The winding of a linear motor needs sealing for life against coolant mist and metal dust, and its heat, about 175 W, must get into the steel core.

From the working face and the centre: the core is 186 mm long, 100 mm wide and 43 mm high. Fixing slots cross its back and are open at both flanks; their floors are 34.5 mm up, and they must stay clean. End plates 7 mm thick stand at both ends, 126 mm wide up to 28 mm and 130 mm wide from 32 mm.

Coil ends at 600 V reach 62.9 mm out from the centre, insulated sensors 63.5 mm, and insulated wires 30 mm up. Live copper needs 2 mm of cover at the flanks. Overall width may be 145 mm at most. Magnets pass 0.8 mm below the working face, so nothing may stand out there. 1,000 a year.

Only a liquid can get between the turns, so this is a bakelite resin, poured under vacuum round the finished winding. The unit stands teeth down in a tray that comes apart, which makes the resin flush with the teeth.

The body is 130 mm wide and leaves 65 - 62.9 = 2.1 mm over the coil ends. Going wider would only add resin. The sensors keep 1.5 mm, which their own insulation allows.

Its top forms two ledges 32 mm up. That covers the highest wires by 2 mm and stays 2.5 mm below the slots' floors. Where the ledge meets core and plates it rises in a 1.5 mm fillet, still 1 mm below the slots. The ledges' outer edges are broken by 0.8 mm against chipping.

At the ends, a 2 mm skin wraps the plates' edges and bonds to them. Under the core's bevelled end teeth the resin thins to a feather edge; it is bonded there and carries no load.

The part in CadQuery (millimetres):

```python
"""Potting."""

import cadquery as cq
from math import acos, atan2, cos, pi, radians, sin, tan

LENGTH, WIDTH, HEIGHT = 200, 130, 43
UPRIGHT = (True, True, False)
CORE_L, SHEET, SHEETS = 186, 0.5, 200  # the stack is pressed and built to its width, with a sheet more or less
STACK = SHEET * SHEETS
T_DEPTH = 8.5  # for the machine's flat nut bars: 10 x 4 to EN 10278, tapped M5
POLE_PITCH, POLES, SLOTS, SLOT_DEPTH = 16, 11, 12, 26
TOOTH_PITCH = POLE_PITCH * POLES / SLOTS
BEVEL_L, BEVEL_H = 7, 1  # the end teeth rise from the magnets so that the two ends' pulls cancel
NOTCH, WEDGE_Z, WEDGE_T, WEDGE_PLAY = 0.5, 1.6, 0.5, 0.1  # a wedge in two notches carries each leg of a coil
COATED = 1.33
WIRE_PITCH = 1.34
LAYERS = 6
TURNS = 16
NEST, RIDE = WIRE_PITCH * sin(radians(60)), 0.35  # a layer lies in the grooves of the last, and rides higher where they cross
COIL_R, PLAY = 1.5, 0.25  # inner corner; play a side in the liner
BEND_R, TAIL_RISE, TAIL_Z = 3, 2, 11.5  # the tails, 27 and 32 long, are joined, sleeved and then tucked down between the coils
JOINT_L, OVERLAP = 6, 5  # each joint is stripped and soldered over 5 wire diameters, and its sleeve reaches on over enamel and FEP
SLEEVE_T = 0.3
SLEEVE_END = 1
FORK_D = 4.8  # room above a sleeve, where tail and wires part
SLEEVE_L = SLEEVE_END + JOINT_L + OVERLAP
LINER = 0.2
LINER_OUT = 2.5
BUILD, COIL_H, COIL_TOP = WIRE_PITCH + (LAYERS - 1) * NEST, (TURNS + 1.5) * WIRE_PITCH, SLOT_DEPTH - LINER
LINED_W = BUILD + 2 * PLAY
LINER_L = STACK + 2 * LINER_OUT
SLOT_W = LINED_W + 2 * LINER
WEDGE_W = SLOT_W + 2 * NOTCH - WEDGE_PLAY
WINDOW_L = LINER_L + 2 * COIL_R
TOP_TURN = COIL_TOP - WIRE_PITCH / 2
START = cq.Vector(-TOOTH_PITCH, (WIRE_PITCH - WINDOW_L) / 2 - NEST, TAIL_Z)
FINISH = cq.Vector(TOOTH_PITCH, (WIRE_PITCH - WINDOW_L) / 2 - BUILD, TAIL_Z)
SLOT_X = [(i - (SLOTS - 1) / 2) * TOOTH_PITCH for i in range(SLOTS)]
COIL_X = [x + TOOTH_PITCH / 2 for x in SLOT_X[::2]]
STARTS, FINISHES = ([tail + cq.Vector(x, 0, 0) for x in COIL_X] for tail in (START, FINISH))
BARRIER_L, BARRIER_H, BARRIER_T, BARRIER_Z = 166, 8, 0.4, 2
SENSOR_D, SENSOR_L, SENSOR_Z, RETURN_Z = 2, 10, 7.5, 4
BARRIER_Y = -WINDOW_L / 2 - BUILD
LANE_Y = BARRIER_Y - BARRIER_T - SENSOR_D / 2
SENSORS = [cq.Vector(x, LANE_Y, SENSOR_Z) for x in COIL_X[1::2]]
PLATE_T, PLATE_H = (LENGTH - CORE_L) / 2, HEIGHT - 0.3
GLAND_Y = -54
GLAND_Z = 10
EARTH_X = 88.5
EARTH_Z = 28
STUD_L = 108
NUT_AF = 5.5
LUG_L = 11
BARREL = 3
BARREL_L = 5
WASHER_T = 0.4
TAG_RISE = 10
LEDGE_Z, LEDGE_BREAK, MENISCUS, LAND = 32, 0.8, 1.5, 0.4
SKIN, SKIN_RUN = 2, 4  # the flanks run on over the plates' edges
CORE_D = 1.8
PAIR_D = 1
LAY_R = 1.95
PAIR_R, BOND_R, LINK_Z, LEAD_Z = 1.5, 2, COIL_TOP + 1, COIL_TOP + 3.3
AHEAD, INWARD, BEAD_END = cq.Vector(1.3, 0, 0), cq.Vector(0, 1.3, 0), cq.Vector(SENSOR_L / 2, 0, 0)
MOUTH = cq.Vector(CORE_L / 2, GLAND_Y, GLAND_Z)
CRIMP = cq.Vector(EARTH_X, -STACK / 2 - WASHER_T - BARREL / 2, EARTH_Z - LUG_L)
BOND = [
    MOUTH + cq.Vector(PLATE_T - BARREL_L, 0, TAG_RISE),
    MOUTH + cq.Vector(-1.2, 0, TAG_RISE),
    cq.Vector(91.8, -53, 15),
    CRIMP - cq.Vector(0, 0, 2.5),
    CRIMP,
]


def from_gland(angle, inward):
    """A core leaves the jacket at its place in the lay, and runs straight to its first bend."""
    a = radians(angle)
    return [MOUTH + cq.Vector(x, LAY_R * cos(a), LAY_R * sin(a)) for x in (PLATE_T / 2, -inward)]


def down_to(tail, z):
    return [cq.Vector(tail.x, tail.y, z), tail]


def link(first, last, z):
    return CORE_D, "white", down_to(first, z)[::-1] + down_to(last, z)


LEADS = {  # the plug's way: (diameter, colour, corners); an empty way and the screens part the phases from the thermistors
    0: (CORE_D, "green-yellow", [*from_gland(0, 4.5), CRIMP]),  # earth
    1: (CORE_D, "black", [*from_gland(150, 1.5), (91.5, -58, LEAD_Z), (80, FINISH.y + INWARD.y, LEAD_Z), *down_to(FINISHES[1] + INWARD, LEAD_Z)]),  # U
    2: (CORE_D, "black", [*from_gland(90, 4), (88.5, START.y - INWARD.y, LEAD_Z), *down_to(STARTS[2] - INWARD, LEAD_Z)]),  # V, fed the other way round
    3: (CORE_D, "black", [*from_gland(290, 6.5), (85.5, -55.5, LINK_Z), *down_to(FINISHES[5] + AHEAD, LINK_Z)]),  # W
    5: (PAIR_D, "grey", [*from_gland(45, 3), CRIMP]),  # the drain of both screens
    6: (PAIR_D, "white", [*from_gland(200, 2), (85, LANE_Y, SENSOR_Z), SENSORS[-1] + BEAD_END]),  # to the first thermistor
    7: (PAIR_D, "white", [*from_gland(232, 2), (85, LANE_Y, RETURN_Z), (-56, LANE_Y, RETURN_Z), (-56, LANE_Y, SENSOR_Z), SENSORS[0] - BEAD_END]),  # to the last
}
LINKS = [
    *[link(FINISHES[i] + AHEAD, STARTS[i + 1] - AHEAD, LINK_Z) for i in (0, 2, 4)],  # the two coils of each phase in series
    link(FINISHES[3] + AHEAD, STARTS[4] - AHEAD, LINK_Z), link(STARTS[0] + INWARD, STARTS[4] + INWARD, LEAD_Z),  # star point: V to W, and U to W
    *[(PAIR_D, "white", [a + BEAD_END, b - BEAD_END]) for a, b in zip(SENSORS, SENSORS[1:])],  # the thermistors in series
    (CORE_D, "green-yellow", BOND),  # 1 mm2 from the gland's tag to the earth lug
]
STAR = STARTS[4]  # the one tail that takes two wires


def laid(d, corners):
    """The middle line of a wire."""
    radius = PAIR_R if d == PAIR_D else BOND_R if corners is BOND else BEND_R
    points = [cq.Vector(corner) for corner in corners]
    edges, start = [], points[0]
    for before, corner, after in zip(points, points[1:], points[2:]):
        back, on = (before - corner).normalized(), (after - corner).normalized()
        half = back.getAngle(on) / 2
        first, last = corner + back * (radius / tan(half)), corner + on * (radius / tan(half))
        middle = corner + (back + on).normalized() * (radius / sin(half) - radius)
        edges += [cq.Edge.makeLine(start, first), cq.Edge.makeThreePointArc(first, middle, last)]
        start = last
    edges.append(cq.Edge.makeLine(start, points[-1]))
    return cq.Wire.assembleEdges(edges)


def wire(d, corners):
    across = cq.Plane(origin=corners[0], normal=cq.Vector(corners[1]) - corners[0])
    return cq.Workplane(across).circle(d / 2).sweep(laid(d, corners), transition="transformed")


def joints():
    """The tip of each tail that takes one wire, with the way toward its wire."""
    ends = [corners[i] for _, _, corners in [*LEADS.values(), *LINKS] for i in (0, -1)]
    return [(tip, min((end - tip for end in ends), key=lambda way: way.Length)) for tip in STARTS + FINISHES if tip != STAR]


def bundle(place, wires, wall=0):
    """The outline that a shrunk sleeve takes round a tail and its wires."""
    rounds = [(cq.Vector(0, 0, 0), COATED / 2 + wall), (AHEAD, CORE_D / 2 + wall), (INWARD, CORE_D / 2 + wall)][: wires + 1]
    flanks = []  # the angle that each flank faces, from one round to the next
    for (at, r), (to, next_r) in zip(rounds, rounds[1:] + rounds[:1]):
        run = to - at
        flanks.append(atan2(run.y, run.x) - acos((r - next_r) / run.Length))
    outline = cq.Workplane(place)
    for i, (at, r) in enumerate(rounds):
        turn = (flanks[i] - flanks[i - 1]) % (2 * pi)
        first, middle, last = [
            (at.x + r * cos(a), at.y + r * sin(a)) for a in (flanks[i - 1], flanks[i - 1] + turn / 2, flanks[i])
        ]
        outline = outline.lineTo(*first) if i else outline.moveTo(*first)
        outline = outline.threePointArc(middle, last)
    return outline.close()


def sleeve(tip, toward, wires):
    place = cq.Plane(origin=tip - cq.Vector(0, 0, SLEEVE_END), xDir=toward, normal=(0, 0, 1))
    return bundle(place, wires, SLEEVE_T).extrude(SLEEVE_L)


def make_end_plate():
    ear, side, under = WIDTH / 2, WIDTH / 2 - SKIN, LEDGE_Z - SKIN_RUN
    return (
        cq.Workplane("YZ", origin=(CORE_L / 2, 0, 0))
        .moveTo(0, 0)
        .lineTo(side, 0)
        .lineTo(side, under)
        .tangentArcPoint((ear, LEDGE_Z), relative=False)
        .lineTo(ear, PLATE_H)
        .lineTo(0, PLATE_H)
        .mirrorY()
        .extrude(PLATE_T)
    )


def make_ring():
    """A coil with its liners, wedges and tails."""
    ride = (LAYERS - 1) * RIDE
    fork_z = TAIL_Z + JOINT_L + OVERLAP
    window = (
        cq.Workplane(origin=(0, 0, COIL_TOP - COIL_H))
        .box(TOOTH_PITCH - LINED_W, WINDOW_L - 2 * PLAY, COIL_H, centered=UPRIGHT)
        .edges("|Z")
        .fillet(COIL_R - PLAY)
    )
    legs = cq.Workplane(origin=(0, 0, WEDGE_Z)).rarray(TOOTH_PITCH, 1, 2, 1)
    ring = (
        cq.Workplane(origin=(0, ride / 2, COIL_TOP - COIL_H))
        .box(TOOTH_PITCH + LINED_W, WINDOW_L + 2 * BUILD + ride, COIL_H, centered=UPRIGHT)
        .edges("|Z")
        .fillet(COIL_R + BUILD)
        .cut(window)
        .union(legs.box(SLOT_W, LINER_L, SLOT_DEPTH - WEDGE_Z, centered=UPRIGHT))
        .union(legs.box(WEDGE_W + WEDGE_PLAY, LINER_L, WEDGE_T + WEDGE_PLAY, centered=UPRIGHT))
    )
    for tip, rise in ((START, TAIL_RISE), (FINISH, 0)):
        ring = ring.union(
            cq.Workplane(origin=(tip.x / 2, tip.y, TOP_TURN - COATED))
            .box(TOOTH_PITCH + BEND_R, COATED + 3 * PLAY, rise + 1.5 * COATED + PLAY / 2, centered=UPRIGHT)
        ).union(
            cq.Workplane(origin=(tip.x, tip.y, fork_z)).circle(FORK_D / 2).extrude(LINK_Z + 1.2 - fork_z)
        )
    return ring


def wound_core():
    """The room of all that stands in the mould; the resin also soaks in between the turns and fills all play"""
    end, flat = CORE_L / 2, CORE_L / 2 - BEVEL_L
    core = (
        cq.Workplane("XZ")
        .polyline([(-flat, 0), (flat, 0), (end, BEVEL_H), (end, HEIGHT), (-end, HEIGHT), (-end, BEVEL_H)])
        .close()
        .extrude(STACK / 2, both=True)
        .cut(cq.Workplane().rarray(TOOTH_PITCH, 1, SLOTS, 1).box(SLOT_W, STACK, WEDGE_Z, centered=UPRIGHT))
    )
    plate = make_end_plate()
    parts = [plate, plate.mirror("YZ")]
    parts += [cq.Workplane(origin=(0, BARRIER_Y, BARRIER_Z)).box(BARRIER_L, 2 * BARRIER_T, BARRIER_H, centered=UPRIGHT)]
    parts += [cq.Workplane(origin=at.toTuple()).box(SENSOR_L, SENSOR_D, SENSOR_D) for at in SENSORS]
    parts += [cq.Workplane("XZ", origin=(EARTH_X, 0, EARTH_Z)).circle(NUT_AF / 2 + 0.5).extrude(STUD_L / 2, both=True)]
    parts += [
        cq.Workplane(origin=(EARTH_X, -STACK / 2 - WASHER_T - BARREL, EARTH_Z - LUG_L - 1))
        .box(BARREL, WASHER_T + BARREL, LUG_L + 1, centered=(True, False, False))
    ]
    parts += [wire(d, corners) for d, _, corners in [*LEADS.values(), *LINKS]]
    parts += [sleeve(tip, toward, 1) for tip, toward in joints()]
    parts += [sleeve(STAR, INWARD, 2)]
    ring = make_ring()
    rings = [ring.translate((x, 0, 0)) for x in COIL_X]
    return (
        core
        .union(cq.Workplane().newObject([part.val() for part in parts]))
        .union(cq.Workplane().newObject([coil.val() for coil in rings]))
    )


inside = wound_core()

# the ledges, with a meniscus up the core and the plates
air = (
    cq.Workplane(origin=(0, STACK / 2 + LAND, LEDGE_Z))
    .box(CORE_L - 2 * LAND, WIDTH, T_DEPTH, centered=(True, False, False))
    .edges()
    .fillet(MENISCUS)
)

# the ledges' outer edges are broken
breaks = (
    cq.Workplane("YZ")
    .pushPoints([(-WIDTH / 2, LEDGE_Z), (WIDTH / 2, LEDGE_Z)])
    .polygon(4, 2 * LEDGE_BREAK)
    .extrude(CORE_L / 2 - LAND - MENISCUS, both=True)
)

resin = (
    cq.Workplane()
    .box(LENGTH, WIDTH, LEDGE_Z, centered=UPRIGHT)
    .union(cq.Workplane(origin=(0, 0, LEDGE_Z)).box(CORE_L, WIDTH, MENISCUS, centered=UPRIGHT))
    .cut(air)
    .cut(air.mirror("XZ"))
    .cut(breaks)
    .cut(inside)
)

result = resin
```
